Housing for a pump's main air valve, 1,000 a year, air at 8.6 bar.

- Datum: centre of the valve bore; z along the bore, x across, y to the rear.
- Holds a 32 mm sleeve, 128 long, with ports at z = 0, ±16 and ±32, O-rings at ±8, ±24 and ±40, and end signals at ±60.5.
- Each end takes a cap with a 32 mm spigot, 16 long, and four M6 bolts at (±18, ±18).
- Front face, on a rubber gasket at y = -26: 14 mm supplies at (0, ±32); 28 x 9 mm chamber slots at (0, ±16); a 6 mm vent at (0, 0); signals at (18, 30) and (-18, -30).
- Four M8 screws at (±34, ±58), each pulled to about 10 kN.
- Rear: 1 inch NPT muffler, 0.7 kg and 200 mm long, fed from port 0.

I gravity-die cast it in A356 with a cored bore, then mill, ream and paint it. The block is 160 mm long and about 50 wide, which leaves some 9 mm beside the bore.

The sleeve's O-rings must slide past every port. Each port therefore opens into a cast ring with sloping sides, 11 mm wide at the bore. It is wider than the 9 mm slots, so the rings ride over ramps instead of slot edges.

The screws stand 9 mm outside the block, over soft rubber, so the ears bend. At 25 mm thick and 18 wide they see 10,000 × 9 / (18 × 25² / 6) = 48 MPa. At 10 mm it would be 300, too much for this alloy as cast.

Signal air runs to the ends in grooves 3 mm wide in the front face, roofed by the gasket, so there are no long drillings to plug. The exhaust boss is 53 mm across, with a straight pipe thread in which the muffler's taper wedges.

CAD program (CadQuery, mm):

```python
"""Valve body."""

import math
import cadquery as cq


def corners(a, b):
    return [(a, b), (-a, b), (-a, -b), (a, -b)]


SIDES = (1, -1)
DRAFT = 1.5
STOCK = 2
NPT1, NPT_PITCH = 33.2, 25.4 / 11.5
PIPE_DRILLS = {NPT1: 30.75}
VALVE_SCREWS = corners(34, 58)
PORT_PITCH = 16
SUPPLY_D = 14
SIGNAL_D = 4
VENT_D = 6
SUPPLIES, GASKET_PORTS = [(0, s * 2 * PORT_PITCH) for s in SIDES], corners(18, 30)  # the gaskets have all four, and work either way round
SIGNALS = GASKET_PORTS[::2]
WORK_SLOT = (28, 9)
WAY_W, WAY_DEPTH = 3, 2.5
VALVE_W, VALVE_L, VALVE_BASE, EAR_T, EAR_R, EXHAUST_Y, EXHAUST_BOSS = 50, 160, -26, 25, 9, 44, 53
SLEEVE_D = 32
SIGNAL_Z = 60.5
VALVE_WAYS = [[(x, z), (x, s * 44), (0, s * SIGNAL_Z)] for s, (x, z) in zip(SIDES, SIGNALS)]
CAP_SCREWS = corners(18, 18)


def turned(outside):
    """A round body from its outline (r, z)."""
    points = [(0, outside[0][1]), *outside, (0, outside[-1][1])]
    return cq.Workplane("XZ").polyline(points).close().revolve(360, (0, 0, 0), (0, 1, 0))


def channel(points, width, depth):
    """A milled channel along straight runs."""
    runs = cq.Workplane()
    for (x1, z1), (x2, z2) in zip(points, points[1:]):
        length = math.hypot(x2 - x1, z2 - z1) + width
        angle = math.degrees(math.atan2(z2 - z1, x2 - x1))
        run = front(VALVE_BASE).center((x1 + x2) / 2, (z1 + z2) / 2).slot2D(length, width, angle).extrude(-depth)
        runs = runs.add(run)
    return runs.combine()


def front(y):
    return cq.Workplane("XZ", origin=(0, y, 0))


SLEEVE_PORTS = [k * PORT_PITCH for k in range(-2, 3)]  # supply, right chamber, exhaust, left chamber, supply
PORT_DEPTH, CORE_R, RELIEF_R = 20, SLEEVE_D / 2 - 1.2, SLEEVE_D / 2 + 2.3
RELIEF = [(CORE_R, -7.6), (RELIEF_R, -1.6), (RELIEF_R, 1.6), (CORE_R, 7.6)]
VALVE_SLOTS = [(WORK_SLOT[0] - 8 * (abs(k) - 1), WORK_SLOT[1], k * PORT_PITCH) for k in (-2, -1, 1, 2)]


def is_ear_root(edge):
    """The edges where the ears meet the sides of the body."""
    c = edge.Center()
    return VALVE_BASE < c.y < 0 and VALVE_W / 2 < abs(c.x) < VALVE_W / 2 + 1 and abs(c.z) < 70


def valve_casting():
    width, length, height, corner = VALVE_W + 2, VALVE_L + 2 * STOCK + 3, STOCK - 2 * VALVE_BASE, 3
    inset = height * math.tan(math.radians(DRAFT))
    foot = cq.Sketch().rect(width, length).vertices().fillet(corner)
    top = cq.Sketch().rect(width - 2 * inset, length - 2 * inset).vertices().fillet(corner - inset)
    casting = front(VALVE_BASE - STOCK).placeSketch(foot, top.moved(cq.Location(cq.Vector(0, 0, -height)))).loft()

    ear_x, ear_z = VALVE_SCREWS[0]
    ear_h = EAR_T + STOCK
    ear_top_r = EAR_R - ear_h * math.tan(math.radians(2))
    for s in SIDES:
        ears = (
            front(VALVE_BASE - STOCK)
            .center(0, s * ear_z)
            .slot2D(2 * (ear_x + EAR_R), 2 * EAR_R)
            .workplane(offset=-ear_h)
            .slot2D(2 * (ear_x + ear_top_r), 2 * ear_top_r)
            .loft()
        )
        casting = casting.union(ears)
    casting = casting.edges().filter(is_ear_root).fillet(1.5)

    boss = cq.Solid.makeCone(
        EXHAUST_BOSS / 2 + 2,
        EXHAUST_BOSS / 2,
        EXHAUST_Y - VALVE_BASE + 2 * STOCK,
        cq.Vector(0, VALVE_BASE - STOCK, 0),
        cq.Vector(0, 1, 0),
    )
    return casting.union(cq.Workplane(obj=boss))


def valve_room():
    """The cored bore; a sloped relief at each port lets the sleeve's O-rings pass uncut."""
    end = VALVE_L / 2 + 3 * STOCK
    return turned([(CORE_R, -end), *((r, level + z) for level in (-SIGNAL_Z, *SLEEVE_PORTS, SIGNAL_Z) for r, z in RELIEF), (CORE_R, end)])


def sleeve_bore():
    """The reamed bore, with a chamfer at each mouth for the seal that is pushed in."""
    r, end = SLEEVE_D / 2, VALVE_L / 2
    return turned([(r + 1, -end), (r, 1 - end), (r, end - 1), (r + 1, end)])


# Casting, faced at both ends, the base and the exhaust
faced = cq.Workplane().box(600, EXHAUST_Y - VALVE_BASE, VALVE_L).translate((0, (EXHAUST_Y + VALVE_BASE) / 2, 0))
part = valve_casting().cut(valve_room()).intersect(faced)

# Port slots and signal ways
for w, h, z in VALVE_SLOTS:
    part = part.cut(front(VALVE_BASE).center(0, z).slot2D(w, h).extrude(-PORT_DEPTH))
for way in VALVE_WAYS:
    part = part.cut(channel(way, WAY_W, WAY_DEPTH))
part = part.cut(front(EXHAUST_Y).slot2D(*WORK_SLOT).extrude(EXHAUST_Y + VALVE_BASE + PORT_DEPTH))

# Sleeve bore
part = part.cut(sleeve_bore())

# Holes in the base
part = part.copyWorkplane(front(VALVE_BASE)).pushPoints(SUPPLIES).hole(SUPPLY_D, 6)
part = part.copyWorkplane(front(VALVE_BASE)).pushPoints(VALVE_SCREWS).hole(9, EAR_T + 2)
part = part.copyWorkplane(front(VALVE_BASE)).hole(VENT_D, 12)
part = part.copyWorkplane(front(VALVE_BASE)).pushPoints([(0, s * SIGNAL_Z) for s in SIDES]).hole(SIGNAL_D, 12)

# Tapped holes for the end caps
for end in ("XY", "YX"):
    part = (
        part.copyWorkplane(cq.Workplane(end).workplane(offset=VALVE_L / 2))
        .pushPoints(CAP_SCREWS)
        .cboreHole(6 - 1, 6, 16, 16 + 2.5)
    )

# Exhaust pipe thread
part = part.copyWorkplane(cq.Workplane("ZX", origin=(0, EXHAUST_Y, 0))).cboreHole(
    PIPE_DRILLS[NPT1], NPT1, 16, 16 + 2.5 * NPT_PITCH
)

result = part
```
